This is the lower link of a robot finger, the one its servo moves. 1,000 a year.

Datum: the knuckle axis, y along the link, x toward the back of the hand. The link turns on a brass journal of 4.96 mm there, and carries the fingertip on an equal one at y 42. On both, the space between flanges is 3.3 mm. A push rod's ball is screwed on with an M2 screw, 20 mm from the knuckle and 2 degrees below the x axis. It pushes or pulls up to 29 N, along a line that passes 13 mm from the knuckle at the forward stop.

The palm plate's front face lies 3.5 mm behind the knuckle, and the plate is 3 mm thick. The rod's end of the link passes through a slot in it that ends 7.4 mm below the knuckle. The link must stop against the plate by itself at 19 degrees backward and 73 degrees forward, even with the servo stalled. Play at the joints shows at the fingertip, so keep it small.

A bell crank in one plane, so I cut it from sheet: 3 mm acetal, which slides on brass unlubricated and fits the 3.3 mm space with room for thick stock. The two pivots are drilled and reamed to 5.0 mm in one jig. That gives 0.04 mm of play and a true 42 mm between centres. Even with the forward stop's reaction added to the rod's 29 N, a bore sees only about 5 MPa.

The tail ends in a 4 mm radius round a 3 mm hole for a threaded M2 insert, since a thread cut in plastic would wear out. Its lower edge lands on the end of the plate's slot when the finger is open.

For the forward stop I add a spur, 9.5 mm from the knuckle, with a 2 mm round end that meets the plate's front. At worst the rod presses it on with 29 x 13 / 9.4 = 40 N. The spur's root is about 5 mm high, so it sees some 14 MPa, well within acetal's strength.

The part in FreeCAD (millimetres):

```python
"""First segment."""

import math
import FreeCAD as App
import Part
from FreeCAD import Vector

PLATE_T = 3
LEAD_IN = 0.4
BORE_EDGE = 0.3
KNUCKLE = (-3.5, 6.5)
PIVOT_D = 5
SEGMENT_L, KNUCKLE_R, JOINT_R, TAIL_L, TAIL_ANGLE, TAIL_R, TAIL_INSERT_D = 42, 5, 7, 20, -2, 4, 3
SEGMENT_HOLLOW, SEGMENT_NECK = (22.5, 10.5, -6), (-9.5, 28.5, -9)  # (centre, radius); negative is hollow
SPUR_L, SPUR_R = 9.5, 2  # open, the tail stops on the end of its slot; curled, this spur on the palm plate
OPEN, TRAVEL = -19, 92  # the first segment's angle, forward from the palm plate, with the digit open; and from stop to stop


def polar(radius, degrees):
    return Vector(radius * math.cos(math.radians(degrees)), radius * math.sin(math.radians(degrees)), 0)


def heading(v):
    return math.degrees(math.atan2(v.y, v.x))


TAIL = polar(TAIL_L, TAIL_ANGLE)
SPUR = polar(SPUR_L, -math.degrees(math.acos((-KNUCKLE[0] - SPUR_R) / SPUR_L)) - OPEN - TRAVEL)

outlines = [
    [(0, 0, KNUCKLE_R), (TAIL.x, TAIL.y, TAIL_R), SEGMENT_HOLLOW, (0, SEGMENT_L, JOINT_R), SEGMENT_NECK],
    [(0, 0, -KNUCKLE[0] - LEAD_IN), (SPUR.x, SPUR.y, SPUR_R)],
]
plates = []
for bosses in outlines:
    # the edge runs anticlockwise round bosses (x, y, radius), straight from each to the next
    following = bosses[1:] + bosses[:1]
    spans = []
    for (x, y, r), (u, v, s) in zip(bosses, following):
        a, b = Vector(x, y, 0), Vector(u, v, 0)
        out = heading(b - a) - math.degrees(math.acos((r - s) / (b - a).Length))
        spans.append((a + polar(r, out), b + polar(s, out), out))
    edges = []
    for (start, end, out), (onward, _, turned), (x, y, r) in zip(spans, spans[1:] + spans[:1], following):
        sweep = (turned - out) % 360 if r > 0 else -((out - turned) % 360)
        middle = Vector(x, y, 0) + polar(r, out + sweep / 2)
        edges += [Part.LineSegment(start, end).toShape(), Part.Arc(end, middle, onward).toShape()]
    plates.append(Part.Face(Part.Wire(edges)).extrude(Vector(0, 0, PLATE_T)))

segment = plates[0].fuse(plates[1]).removeSplitter()
segment = segment.cut(Part.makeCylinder(TAIL_INSERT_D / 2, PLATE_T, TAIL))
for y in (0, SEGMENT_L):
    pivot = Vector(0, y, 0)
    segment = segment.cut(Part.makeCylinder(PIVOT_D / 2, PLATE_T, pivot))
    segment = segment.cut(Part.makeCone(PIVOT_D / 2 + BORE_EDGE, PIVOT_D / 2, BORE_EDGE, pivot))

result = segment
Part.show(result)
```
